A gas spring is screwed into a press-tool plate to a chosen height and must not creep round while the press runs. This part supplies the friction.

- It sits in a groove in the spring's M16 x 1.5 thread: 1.5 mm wide, root 13.4 mm, straight-knurled.
- The thread's crests on both sides are 15.9 mm across. The part has to get over them, 16 mm along from the end, by hand.
- The plate is tapped M16 x 1.5 6H, with a core of 14.4 mm. Its thread must press into this part and push it into the knurl.
- The toolmaker turns the spring with about 2 N m and resets it from time to time.
- Oil, vibration, 0 to 80 °C.
- 10,000 a year.

The plate's thread has to form its own path in this ring, and the ring has to stretch over a thread 2.5 mm wider than its bore. Polyamide 6 does both and stands oil at 80 °C. At 10,000 a year a simple two-plate mould is reasonable.

The ring is 15.5 mm outside. That is 0.55 mm a side above the plate's core, so the thread bites, yet 0.2 mm below the spring's own crests, so the ring enters the hole with them. The bore matches the 13.4 mm root, and the bite presses it into the knurl.

A 2 mm gap lets it spring open. It is 1.3 mm wide, with 0.2 mm of play in the groove. The 1.05 x 1.3 mm section is even all round, and the outer edges are rounded by 0.3 mm to start into the plate's thread. The mould parts flat across the ring's middle. Holding friction has to be tested.

CAD program (FreeCAD, mm):

```python
"""Lock ring."""

import FreeCAD as App
import Part
from FreeCAD import Vector

LOCK_W = 1.5
LOCK_D = 15.5
LOCK_PLAY = 0.2
LOCK_ROUND = 0.3
LOCK_GAP = 2
LOCK_ROOT = 13.4  # root of the spring's groove, straight-knurled, and the ring's plain bore: the plate's thread presses the ring into the teeth, so that it turns with the spring

half = (LOCK_W - LOCK_PLAY) / 2
ring = Part.makeCylinder(LOCK_D / 2, 2 * half, Vector(0, 0, -half))
ring = ring.makeFillet(LOCK_ROUND, [e for e in ring.Edges if isinstance(e.Curve, Part.Circle)])
ring = ring.cut(Part.makeCylinder(LOCK_ROOT / 2, LOCK_W, Vector(0, 0, -LOCK_W / 2)))

# turn the seams of the round faces into the gap
ring = ring.rotated(Vector(0, 0, 0), Vector(0, 0, 1), 90)
gap = Part.makeBox(LOCK_GAP, LOCK_D, LOCK_W, Vector(-LOCK_GAP / 2, 0, -LOCK_W / 2))

result = ring.cut(gap)
Part.show(result)
```
